Our two contactors have identical coils and mouldings, but the control lead reaches one coil from below and the other from above. This conductor offers the same coil connection at both ends of the contactor.

It lies in the joint between the two moulded halves. The rear half will be recessed to suit it, and the front half closes over it, so its top must be flat.

At each end an M3 screw with a 6.2 mm washer clamps a fork terminal on it. The screws are 75 mm apart. The coil's lead is soldered on, 20 mm from the middle.

Measured from the line through the screws, the bobbin's edge is 4 mm away on one side and the case's inner wall 5 mm on the other, over the middle 53 mm. Beyond that the ledges offer 7 mm each way and 87 mm in total length.

The coil takes about 2.1 A as it closes and 0.2 A afterwards. Plan for 40,000 a year, in a dry cabinet.

One stiff conductor with a terminal at each end lets both contactors use the same parts. It is blanked from 1 mm brass, which carries the current easily and stays flat across the 53 mm span. Tin plating makes it easy to solder.

- **Pads 8 x 9 mm:** the 6.2 mm washer lies fully on them. Their 3.2 mm holes are 75 mm apart, which makes the strap 84 mm long.
- **Middle 5 mm wide:** this keeps 1.5 mm from the bobbin and 2.5 mm from the case wall, and still gives the soldered lead a broad seat.
- **Current:** the weakest section is beside a screw, (8 - 3.2) x 1 = 4.8 mm². At 2.1 A that is 0.44 A/mm², so heating doesn't decide the size.
- **Flat and symmetrical:** it needs no bend and can be laid in either way round.

The part in FreeCAD (millimetres):

```python
"""Coil strap."""

import FreeCAD as App
import Part
from FreeCAD import Vector

COIL_SCREW_Y = 37.5
M3_HOLE = 3.2
STRAP_W, STRAP_T, STRAP_PAD = 5, 1, (8, 9)


def pad(y, size, r):
    """Makes a plate with rounded corners, centred at y on the strap."""
    w, h = size
    plate = Part.makeBox(w, h, STRAP_T, Vector(-w / 2, y - h / 2, 0))
    corners = [e for e in plate.Edges if e.BoundBox.ZLength > STRAP_T / 2]
    return plate.makeFillet(r, corners)


ends = (-COIL_SCREW_Y, COIL_SCREW_Y)

strap = Part.makeBox(STRAP_W, 2 * COIL_SCREW_Y, STRAP_T, Vector(-STRAP_W / 2, -COIL_SCREW_Y, 0))
strap = strap.multiFuse([pad(y, STRAP_PAD, r=1) for y in ends]).removeSplitter()
for y in ends:
    strap = strap.cut(Part.makeCylinder(M3_HOLE / 2, STRAP_T, Vector(0, y, 0)))

result = strap
Part.show(result)
```
